On a carrier's steel frame, a rail 12 mm thick and 45 mm high stands on an 8 mm floor plate. A pivot block on that plate, centred 92 mm out from the rail's outer face, pulls upwards with up to 3.5 kN in an emergency stop; a pair of brackets, 46 mm to either side of the block's centre, must carry this back to the rail. The pull acts at the block's pin, 10 mm from the block's centre towards one bracket, and the brakes push the pin away from that bracket with 870 N, 103 mm above the plate. Each bracket also supports one ear of a 38 mm wide motor driver, level with the rail's top, with an M4 screw 26 mm out from the rail's face. A swinging arm passes 86 mm out, the block itself is 56 mm long, and 800 brackets are needed a year for dry indoor use.

The bracket nearer the pin takes 3,500 × 56 / 92 = 2,130 N of the pull, and the brakes' push adds 870 × 103 / 92 = 970 N. Together that makes 3,100 N × 92 mm = 285 N m at the rail. A 12 mm plate of S355, 45 mm high, sees 285,000 / (12 × 45² / 6) = 70 MPa there, a fifth of its yield strength, even without help from the floor plate. The same steel as the frame welds without trouble, and a laser-cut outline needs no bending.

The bracket is 81 mm long, which leaves 5 mm to the swinging arm. Its top stays level for 50 mm, enough for the driver's foot, which ends 45 mm out. From there it slopes to 18 mm at the tip, where the bending moment is small. At 12 mm thick it clears the block by 12 mm. The M4 thread, 10 mm deep, goes into the middle of the top edge and is tapped after welding, so that heat and spatter don't spoil it.

CAD program (FreeCAD, mm):

```python
"""Gusset, drawn lying on its side: x runs out from the rail's face, y up from the floor plate, and z through the thickness."""

import FreeCAD as App
import Part
from FreeCAD import Vector

PITCH = {3: 0.5, 4: 0.7, 5: 0.8, 6: 1, 8: 1.25}
GUSSET_THREAD = (4, 10)
BAR_STOCK = 12
RAIL_Y = 131
RAIL_H = 45
RAIL_TIP = 18
GUSSET_L = 81
GUSSET_FLAT = 50
DRIVER_Y = 163


def blind(shape, d, depth, start, way):
    """A drilled hole that ends in the drill's point."""
    shape = shape.cut(Part.makeCylinder(d / 2, depth, start, way))
    return shape.cut(Part.makeCone(d / 2, 0, 0.3 * d, start + way * depth, way))


def tapped(shape, m, depth, start, way):
    """A blind thread, drilled three pitches deeper."""
    shape = shape.cut(Part.makeCylinder(m / 2, depth, start, way))
    return blind(shape, m - PITCH[m], depth + 3 * PITCH[m], start, way)


GUSSET_TAP = DRIVER_Y - RAIL_Y - BAR_STOCK / 2
GUSSET_OUTLINE = [(0, 0), (GUSSET_L, 0), (GUSSET_L, RAIL_TIP), (GUSSET_FLAT, RAIL_H), (0, RAIL_H)]

points = [Vector(x, y, 0) for x, y in GUSSET_OUTLINE]
part = Part.Face(Part.makePolygon(points + points[:1])).extrude(Vector(0, 0, BAR_STOCK))
part = tapped(part, *GUSSET_THREAD, Vector(GUSSET_TAP, RAIL_H, BAR_STOCK / 2), Vector(0, -1, 0))

result = part
Part.show(result)
```
